- Supports a 40 g recording camera inside a quadcopter's cage.
- Datum: the rear edge of the camera's underside; distances run forward along that underside, which rises 15°.
- Camera: 47 long, 33 wide, with a 1/4-20 socket 19 mm forward and 6 mm deep.
- Its screw has 7.9 mm of thread. A 1 mm rubber pad goes under the camera.
- Cage sides: 2 mm thick, inner faces 36 mm apart, each with a slot 8.2 x 2.2 centred 33.5 mm forward and 2 mm below the underside.
- The craft's deck lies 0.7 mm below the datum and is level. A window in it, 21 wide and 15 long, is centred 20.5 mm ahead of the datum, measured level. The screw's head, 3.35 high, dips into this window, and a key reaches it from below.
- A 1.5 m drop loads the camera with about 20 N.
- Yearly need: 400.

A flat plate does this, routed from 2 mm phenolic laminate. That thickness fits the cage slots, and with the pad it lets the screw enter 7.9 - 2 - 1 = 4.9 mm of the 6 mm socket.

It is 36 mm wide, so its edges meet both cage sides, and it runs from 13 to 45 mm under the camera. One 8 mm tab per side is bonded into the slots. Tab roots are relieved so the shoulders seat.

The 20 N load across 36 mm gives 180 N mm. At the 6.6 mm screw hole the section has about 17 mm³, so the stress is 11 MPa. The camera's middle lies 10 mm behind the tabs, which twists the bonds. If they give, the camera's rear edge drops only about 1 mm before it is stopped at the deck.

The part in build123d (millimetres):

```python
"""Camera tray. Forward is -y, from the datum; z = 0 is the tray's lower face, 3 mm under the camera."""

from build123d import *

PLATE = 2.0
TAB_LEAD = 0.3  # chamfer at the tabs' tips
TAB_RELIEF = 0.85  # radius at the roots of tabs
CAGE_INSIDE = 36
TRAY_FROM, TRAY_TO, TRAY_TAB_AT, TRAY_TAB = 13, 45, 33.5, 8
TRIPOD_AT = 19
TRIPOD_CLEAR = 6.6


def tab(length, height):
    """A tab that stands on the x axis, with a lead-in at its tip."""
    with BuildSketch() as tongue:
        Rectangle(length, height, align=(Align.CENTER, Align.MIN))
        chamfer(tongue.vertices().group_by(Axis.Y)[-1], TAB_LEAD)
    return tongue.sketch


def tab_roots(length):
    """The reliefs that let a plate's shoulders seat beside its tab."""
    with BuildSketch() as roots:
        with GridLocations(length + 2 * TAB_RELIEF, 0, 2, 1):
            Circle(TAB_RELIEF)
    return roots.sketch


with BuildPart() as tray:
    with BuildSketch():
        with Locations((0, -(TRAY_FROM + TRAY_TO) / 2)):
            RectangleRounded(CAGE_INSIDE, TRAY_TO - TRAY_FROM, 2)
        with Locations([Location((side * CAGE_INSIDE / 2, -TRAY_TAB_AT), -side * 90) for side in (-1, 1)]):
            add(tab(TRAY_TAB, PLATE))
            add(tab_roots(TRAY_TAB), mode=Mode.SUBTRACT)
        with Locations((0, -TRIPOD_AT)):
            Circle(TRIPOD_CLEAR / 2, mode=Mode.SUBTRACT)
    extrude(amount=PLATE)

result = tray.part
```
